Two cameras in a plastic holder look out from the left side of a farm robot, above its running track. This part carries the holder on the hull wall. From the front lower bolt, x runs back, z up, and "out" counts from the wall's face.

- Wall fixings, all M6: nuts at x = 0, z = 0 and 20; a plain hole at x = 94, z = 16, with room for a nut inside the hull.
- The holder stands on a level face at z = 34, turned 45 degrees. Its four M4 screws come from below, at (x, out) = (47.9, 22.7), (57.1, 13.5), (73.3, 48.1) and (82.5, 38.9).
- The track passes below, its top near z = -8, its inner edge 7 mm from the wall.
- Load: 0.4 kg of cameras, and 200 N if someone leans on the outer edge. The cameras' aim must survive that.
- Spray and mud. 50 a year.

Someone leaning on the edge decides the section. The shelf stands 58 mm out, so 200 N has a lever of 55 mm to the foot. With 68 mm of width in 3 mm sheet that gives 200 × 55 / 102 mm³ = 108 MPa at the bend. Steel S355 keeps this under a third of its yield, so the shelf springs back and the cameras keep their aim. Aluminium of this thickness would flex three times as much.

It is laser cut, bent once and powder coated. The foot lies flat on the wall, only 3 mm thick, so it clears the track's inner edge. It is 116 mm long against the shelf's 68, which puts the two front bolts ahead of the shelf, where a spanner reaches them.

At the rear the foot has a 6 mm hole for a stud pressed in flush; its nut goes on inside the hull. The four 4.5 mm holder holes follow the 45 degree pattern, and the outer corners are rounded.

The model, in build123d:

```python
"""Left camera shelf. Places count from the robot's origin: the front lower bolt meets the wall's face at (22, -120, 263), and out is -y."""

from functools import cache
from build123d import *

PLATE, SHEET = 3, 2
BEND_RADIUS = {PLATE: 4, SHEET: 2}
PLATE_BEND = PLATE + BEND_RADIUS[PLATE]
CLEAR = {2: 2.4, 2.5: 2.9, 3: 3.4, 4: 4.5, 5: 5.5, 6: 6.6}  # ISO 273 medium
WASHER_T = 1.6  # ISO 7089 M6
HALF = 120  # half the width over the walls
CROSS_BOLT_X = 22
SHELF_Z, SHELF_X, SHELF_Y, SHELF_FOOT_X, SHELF_FOOT_Z, SHELF_BOLT_Z = 297, (48, 116), 178, (12, 128), 254, (263, 283)
SHELF_STUD = (116, 279)  # flush in the shelf
HOLDER_AT, HOLDER_TURN = (84, 154), 45
HOLDER_SCREWS = 36
HOLDER_SCREW_Y = (-2, 11)


def seats(way, points):
    """A place at each point, with its z along way: the side from which a screw comes."""
    return [Location(Plane(point, z_dir=way)) for point in points]


def way_of(place):
    return Plane(place).z_dir


def both(places):
    """The places on the left, then their mirror images on the right."""
    flip = lambda v: (v.X, -v.Y, v.Z)
    return places + [Location(Plane(flip(p.position), z_dir=flip(way_of(p)))) for p in places]


def within(frame, places):
    return [frame * place for place in places]


def level(points, z, way=1):
    return seats((0, 0, way), [(x, y, z) for x, y in points])


LEFT = (0, -1, 0)
UP = (0, 0, 1)
HOLDERS = [Pos(HOLDER_AT[0], -HOLDER_AT[1], SHELF_Z) * Rot(0, 0, -HOLDER_TURN), Pos(*HOLDER_AT, SHELF_Z) * Rot(0, 0, 180 + HOLDER_TURN)]
SHELF_BOLTS = both(seats(LEFT, [(CROSS_BOLT_X, -HALF - PLATE - WASHER_T, z) for z in SHELF_BOLT_Z]))
SHELF_STUDS = both(seats(LEFT, [(SHELF_STUD[0], -HALF - PLATE, SHELF_STUD[1])]))
HOLDER_FOOT_SCREWS = level([(side * HOLDER_SCREWS / 2, y) for side in (-1, 1) for y in HOLDER_SCREW_Y], -PLATE, -1)
UNDER_TOP = (Align.CENTER, Align.CENTER, Align.MAX)


def outline(plane, points):
    """A sketch through the points; a third number rounds that corner."""
    with BuildSketch(plane) as sketch:
        Polygon(*[point[:2] for point in points], align=None)
        for x, y, radius in (point for point in points if len(point) > 2):
            fillet(sketch.vertices().sort_by_distance((x, y, 0))[0], radius)
    return sketch.sketch


def box(x0, x1, y0, y1, radius=0):
    return [(x, y, radius) if radius else (x, y) for x, y in ((x0, y0), (x1, y0), (x1, y1), (x0, y1))]


def plate(plane, points, thick, mode=Mode.ADD):
    extrude(outline(plane, points), thick, dir=plane.z_dir, mode=mode)


def flange(start, end, out, toward, thick, reach=0):
    """A right-angle bend off a plate's edge, start to end on the face inside the bend. out leads away from the plate,
    the flange turns toward, and reach is its outside height; without it there is only the bend."""
    start, end, inside = Vector(start), Vector(end), BEND_RADIUS[thick]
    with BuildSketch(Plane(start, out, Vector(out).cross(Vector(toward)))) as section:
        with Locations((0, inside)):
            Circle(inside + thick)
            Circle(inside, mode=Mode.SUBTRACT)
            Rectangle(inside + thick, inside + thick, align=(Align.MIN, Align.MAX), mode=Mode.INTERSECT)
        if reach:
            with Locations((inside, inside)):
                Rectangle(thick, reach - inside - thick, align=(Align.MIN, Align.MIN))
    extrude(section.sketch, (end - start).length, dir=end - start)


def holes(places, d, depth):
    """A hole down from each place."""
    with Locations(*places):
        Cylinder(d / 2, depth, align=UNDER_TOP, mode=Mode.SUBTRACT)


def side_plane(y):
    """The plane at y that faces left; its sketch runs in x and z."""
    return Plane.XZ.offset(-y)


@cache
def make_left_camera_shelf():
    top = SHELF_Z - PLATE_BEND
    with BuildPart() as shelf:
        plate(side_plane(-HALF), box(*SHELF_FOOT_X, SHELF_FOOT_Z, top, 3), PLATE)
        flange((SHELF_X[0], -HALF - PLATE, top), (SHELF_X[1], -HALF - PLATE, top), UP, LEFT, PLATE)
        plate(Plane.XY.offset(SHELF_Z - PLATE), [(SHELF_X[0], -HALF - PLATE_BEND), (SHELF_X[0], -SHELF_Y, 5), (SHELF_X[1], -SHELF_Y, 5), (SHELF_X[1], -HALF - PLATE_BEND)], PLATE)
        holes(SHELF_BOLTS, CLEAR[6], 5)
        holes(SHELF_STUDS, 6, PLATE)
        holes(within(HOLDERS[0], HOLDER_FOOT_SCREWS), CLEAR[4], PLATE)
    return shelf.part


result = make_left_camera_shelf()
```
